Fill the gap between the two wheels on one side of a pool robot, inside the track, so that toys and fingers stay out and the track cannot be pushed far inward.

Datum: midway between axles at axle height; u along the track, v up, z outward from the track's inner edge.

- Wheels: u ±143, rim radius 61.
- Track: straight runs at v ±61; inner teeth reach v ±57.5, up to z 15.5.
- Chassis wall: outer face z −16.5; 3.4 mm thick at the lower slots, 2.7 mm at the upper ones. Slots 12.6 × 3.4 at u ±30, v ±36.
- Ledges on the wall: u ±60, v 0, 15 long, 2.7 high at the root, tapering 0.6° a face, ending at z −1.

With the drained robot on a step's edge, the lower run may press up with 37 N. Sun, chlorine. Outer limit z 50. Sixty thousand a year, removable without tools inside the chassis.

The 37 N must not go through snap hooks, so support and retention are separate. Two forked ribs, 2 mm thick at the root and 1 mm at the jaws, straddle the ledges with 0.15 mm of play and carry the cover. All 37 N on one jaw's face of 3.5 × 1 mm would be about 10 MPa, which ASA bears. Four hooks through the wall's slots keep it on and stop it from tilting.

The hooks' legs are nearly 60 mm long and 3.3 mm thick at the root. Passing a 0.8 mm barb strains them by about 1.5 × 3.3 × 0.8 / 60² = 0.1 %. The legs' shoulders stop against the wall, with 0.25 mm of play behind the barbs.

The body is an ASA injection moulding with 2.2 mm walls, for sun and knocks. Its edges lie at v ±58.5, 2.5 mm from the track's band, so a pressed track soon finds support. They begin at z 18, beyond the teeth. The ends are hollowed to 62.8 mm radius, 1.8 mm clear of the rims, and flare outward. The outer face is crowned by 2.5 mm and reaches z 44.

The body's ends stand at u ±107, where rim and track are still 11.8 mm apart; with these alone, an 8 mm rod, or a child's finger, could reach the nip between them. So a lip 2 mm thick runs on from each corner to u ±115, 1.8 mm clear of the rim and 2.8 mm from the track's band; that leaves room for little more than 5 mm. Filling the corners instead would make lumps nearly 6 mm thick, which would sink.

The model, in CadQuery:

```python
"""Side cover. x runs along the track, y is up."""

import math
import cadquery as cq

DRAFT = 0.6
COVE, ROOT = 1.3, 0.7  # radii of inside corners: between walls, and at the roots of ribs and bosses
AXLE_Y, AXLE_Z = 143, 67
TUB_IN, TUB_OUT = 131, 134.5  # the side walls
TRACK_X = 151
BARB = 0.8
SNAP_PLAY = 0.25
COVER_CLIPS = [(u, v) for u in (-30, 30) for v in (-36, 36)]
COVER_FORKS, FORK_T, FORK_PLAY, FORK_LEDGE = (-60, 60), 2, 0.15, (15, 2.7)  # two forked ribs carry the side cover on ledges of the tub, so that its hooks only hold it on
FLOOR_Z = 17
DRUM_END = 150


def tan(degrees):
    return math.tan(math.radians(degrees))


def web(x, thickness, points):
    """Extrudes a (y, z) section across the mould's pull; both ends have draft, so that it narrows downwards."""
    top = max(z for _, z in points) + 0.1
    bottom = min(z for _, z in points) - 1
    wide = thickness / 2
    narrow = wide - (top - bottom) * tan(DRAFT)
    wedge = (
        cq.Workplane("XZ", origin=(x, 0, 0))
        .polyline([(-wide, top), (wide, top), (narrow, bottom), (-narrow, bottom)])
        .close()
        .extrude(100, both=True)
    )
    return (
        cq.Workplane("YZ", origin=(x - wide, 0, 0))
        .polyline(points)
        .close()
        .extrude(thickness)
        .intersect(wedge)
    )


def tub_inner_x(z):
    return TUB_IN + (z - FLOOR_Z) * tan(0.55)


def side_cover_body(inset=0):
    half, edge = 58.5 - inset, 41.5 - inset
    ends = cq.Workplane("XY", origin=(0, 0, 18)).rect(214 - 2 * inset, 130).extrude(30, taper=1)
    drum = (
        cq.Workplane("XZ", origin=(AXLE_Y, 0, 0))
        .polyline([
            (0, 17),
            (62.8 + inset, 17),
            (63.1 + inset, 38 - 0.6 * inset),
            (71 + inset, 45.5 - 0.6 * inset),
            (0, 45.5),
        ])
        .close()
        .revolve(360, (0, 0, 0), (0, 1, 0))
    )
    return (
        cq.Workplane("YZ")
        .moveTo(-half + 0.4, edge)
        .threePointArc((0, edge + 2.5), (half - 0.4, edge))
        .lineTo(half, 18)
        .lineTo(-half, 18)
        .close()
        .extrude(110, both=True)
        .intersect(ends)
        .cut(drum)
        .cut(drum.rotate((0, 0, 0), (0, 0, 1), 180))
    )


seat = TUB_OUT - TRACK_X
room = side_cover_body(2.2).edges("not <Z").fillet(COVE)
cover = side_cover_body().cut(room)

for u, v in COVER_CLIPS:
    s, catch = math.copysign(1, v), tub_inner_x(AXLE_Z + v - 2) - TRACK_X - SNAP_PLAY
    arm = (
        cq.Workplane("XY", origin=(u, v + s * 1.35, seat))
        .rect(17.5, 2.2)
        .workplane(offset=41.8 - seat)
        .rect(19, 3.3)
        .loft(ruled=True)
    )
    hook = web(u, 12, [(v + s * w, z) for w, z in ((0.3, seat), (1.6, seat), (1.6, catch), (1.7 + BARB, catch), (1.3, catch - 3), (0.4, catch - 3))])
    cover = cover.union(arm).union(hook)

edge, jaw = DRUM_END - TRACK_X, FORK_LEDGE[1] / 2 - (DRUM_END - TUB_OUT) * tan(DRAFT) + FORK_PLAY
fork = [(57, 40.8), (57, 19), (24, 16), (6, edge - 6), (jaw + 1.2, edge - 6), (jaw + 0.05, edge - 3.5), (jaw, edge + 0.5)]
for u in COVER_FORKS:
    # forked rib, rounded where it meets the inside of the cover
    cover = (
        cover.union(web(u, FORK_T, [(0, 42.6), *fork, *[(-v, z) for v, z in fork[::-1]]]))
        .edges(cq.selectors.BoxSelector((u - 1.5, -60, 18.5), (u + 1.5, 60, 45)))
        .fillet(ROOT)
    )

# lips that keep fingers from the nips between rims and track
lips = (
    cq.Workplane("XY", origin=(0, 0, 18))
    .rarray(2 * 110.5, 2 * 57.2, 2, 2)
    .rect(9, 2)
    .extrude(23, taper=DRAFT)
)

result = cover.union(lips)
```
